Background: the tilt drive of a ball launcher sits on the outside of its moving head and needs a cover against fingers, balls and knocks.

Positions are in mm on the mounting plate: x forward and y up from the tilt axis, z out from the plate.
- The plate is 62 x 76, from x 18 to 80 and y -34 to 42, with its corners cut off by 7. It has M3 threads at x 30 and 68, y -27.5 and 35.5.
- Inside are a stepper at x 49 to 77, y -13 to 22, up to z 38, and its bracket, up to z 40. The stepper turns a worm wheel 22 mm across, centred at x 34.6, y -11.2, from z 17.5 to 23.5.
- The motor gets warm in use.
- A 7 mm cable enters from below at x 46. Its grip needs a 10 mm round hole in a 2 mm wall.
- The cover must come off with one tool, from outside.
- 2,000 a year.

At this number a moulded ABS box is right: light on a head that has to move fast, and tough enough for stray balls.

The outline follows the plate, with its cut corners, except at the front, where it stands 1 mm over the edge. The walls are 2 mm and lean in by 1° for the mould. The depth is 43 mm: 40 mm for the bracket, 1 mm of air and the roof.

The screws must reach the plate, so each corner has a deep well, open to the outside and joined to the side wall. A 2 mm floor at its foot lets a short M3 screw clamp the cover right at the plate, and tightening doesn't squeeze the box.

Two places need more room than the plain shape gives. In line with the plate's edge, the front wall would lean in to 0.3 mm from the motor's end, and with the 2 mm radius of the other inside corners, the lower rear well would come within 0.4 mm of the worm wheel. The screws' play of 0.2 mm and the tolerances of plate and moulding can use up both, so the cover could touch the warm motor or rub on the wheel. The front wall is therefore at x 81 at the rim, which leaves 1.3 mm. The well's corner next to the wheel has a radius of 4 mm, which leaves 0.7 mm.

Seven slots, 35 x 1.8 mm, in a shallow recess over the drive let warm air out and keep fingers away. The 10 mm cable hole lies across the mould's direction, so it is drilled afterwards, at half depth in the lower wall.

The part in FreeCAD (millimetres):

```python
"""Pitch cover."""

from math import cos, radians, tan

import FreeCAD as App
import Part
from FreeCAD import Vector

DRAFT = 1
PIN_DRAFT = 0.6
THIN_WALL = 2
CLEAR = {2.2: 2.5, 2.9: 3.2, 3: 3.4, 3.5: 3.9, 3.9: 4.3, 4: 4.5, 5: 5.5, 6: 6.6}  # clearance hole of each screw
SIDE_BOX = [(18, -27), (25, -34), (73, -34), (81, -27), (81, 35), (73, 42), (25, 42), (18, 35)]  # the front is 1 outside the plate, clear of the motor
SIDE_BOX_DEPTH, SIDE_VENT_AT, SIDE_VENT = 43, (51, 6), (40, 31)
SIDE_SCREWS = [(x, z) for x in (30, 68) for z in (-27.5, 35.5)]
WELL_HALF = 4.6  # half the width of a screw well, at the rim
WHEEL_CORNER = (SIDE_SCREWS[0][0] + WELL_HALF, SIDE_SCREWS[0][1] + WELL_HALF, 4)  # the well's corner next to the worm wheel: x, y, radius
SIDE_LOOM_X = 46
SIDE_LOOM_HOLE = 10


def directions(corners):
    """Each corner's point, the directions of the sides before and after it, and its radius."""
    points = [Vector(c[0], c[1], 0) for c in corners]
    found = []
    for i, point in enumerate(points):
        before = (point - points[i - 1]).normalize()
        after = (points[(i + 1) % len(points)] - point).normalize()
        found.append((point, before, after, corners[i][2]))
    return found


def rounded(corners, z):
    """A closed wire at height z through (x, y, radius)."""
    arcs = []
    for point, before, after, r in directions(corners):
        half = before.getAngle(after) / 2
        point = point + Vector(0, 0, z)
        start = point - before * (r * tan(half))
        end = point + after * (r * tan(half))
        middle = point + (after - before).normalize() * (r / cos(half) - r)
        arcs.append((start, middle, end))
    edges = []
    for i, (start, middle, end) in enumerate(arcs):
        edges.append(Part.LineSegment(arcs[i - 1][2], start).toShape())
        edges.append(Part.Arc(start, middle, end).toShape())
    return Part.Wire(edges)


def polygon(corners):
    """A flat face with sharp corners."""
    points = [Vector(c[0], c[1], 0) for c in corners]
    return Part.Face(Part.makePolygon(points + points[:1]))


def oblong(x0, x1, y0, y1, r=0):
    return [(x0, y0, r), (x1, y0, r), (x1, y1, r), (x0, y1, r)]


def inset(corners, by):
    """The corners of a counterclockwise outline with its sides moved in; outer radii shrink and inner radii grow."""
    smaller = []
    for point, before, after, r in directions(corners):
        n1 = Vector(-before.y, before.x, 0)
        n2 = Vector(-after.y, after.x, 0)
        moved = point + (n1 + n2) * (by / (1 + n1.dot(n2)))
        if r:
            r += -by if before.cross(after).z > 0 else by
        smaller.append((moved.x, moved.y, r))
    return smaller


def drafted(corners, z0, z1, slope=DRAFT, edge=0):
    """The outline at z0, extruded to z1 with its sides leaning in by slope and the far edge rounded."""
    far = inset(corners, abs(z1 - z0) * tan(radians(slope)))
    block = Part.makeLoft([rounded(corners, z0), rounded(far, z1)], True, True)
    if edge:
        block = block.makeFillet(edge, [e for e in block.Edges if abs(e.CenterOfMass.z - z1) < 0.01])
    return block


def room(corners, blocks, wide):
    """The inside of a thin-walled box, less blocks that are joined to its wall, with every corner rounded; the wide one is (x, y, radius)."""
    x, y, r = wide
    free = polygon(inset(corners, THIN_WALL))
    for block in blocks:
        free = free.cut(polygon(block))
    points = [v.Point for v in free.Faces[0].OuterWire.OrderedVertexes]
    area = sum(points[i - 1].x * p.y - p.x * points[i - 1].y for i, p in enumerate(points))
    if area < 0:
        points.reverse()  # counterclockwise
    return [(p.x, p.y, r if p.distanceToPoint(Vector(x, y, 0)) < 0.01 else THIN_WALL) for p in points]


def peg(d, z0, z1, slope=PIN_DRAFT):
    """A boss or core pin of diameter d at z0 that tapers towards z1."""
    length = abs(z1 - z0)
    way = Vector(0, 0, 1 if z1 > z0 else -1)
    return Part.makeCone(d / 2, d / 2 - length * tan(radians(slope)), length, Vector(0, 0, z0), way)


def side_box(r):
    return [(x, z, r) for x, z in SIDE_BOX]


drilled = True

top, (width, height) = SIDE_BOX_DEPTH, SIDE_VENT
wells = [oblong(x - WELL_HALF, x + WELL_HALF, z - WELL_HALF * z / abs(z), z + 2 * WELL_HALF * z / abs(z)) for x, z in SIDE_SCREWS]  # joined to the wall
cover = drafted(side_box(4), 0, top, edge=1.5)
cover = cover.cut(drafted(room(side_box(0), wells, WHEEL_CORNER), 0, top - THIN_WALL, edge=THIN_WALL / 2))

for x, z in SIDE_SCREWS:
    cover = cover.cut(peg(7, top, THIN_WALL).translated(Vector(x, z, 0)))
    cover = cover.cut(Part.makeCylinder(CLEAR[3] / 2, top + 2, Vector(x, z, -1)))

vent_x, vent_y = SIDE_VENT_AT
recess = oblong(vent_x - width / 2, vent_x + width / 2, vent_y - height / 2, vent_y + height / 2, 1)
cover = cover.cut(Part.Face(rounded(recess, top)).extrude(Vector(0, 0, -0.6)))
for i in range(7):
    corner = Vector(vent_x - (width - 5) / 2, vent_y + 4 * (i - 3) - 1.8 / 2, top - THIN_WALL)
    cover = cover.cut(Part.makeBox(width - 5, 1.8, THIN_WALL, corner))

if drilled:
    cover = cover.cut(Part.makeCylinder(SIDE_LOOM_HOLE / 2, 5, Vector(SIDE_LOOM_X, SIDE_BOX[1][1], top / 2), Vector(0, 1, 0)))

result = cover
Part.show(result)
```
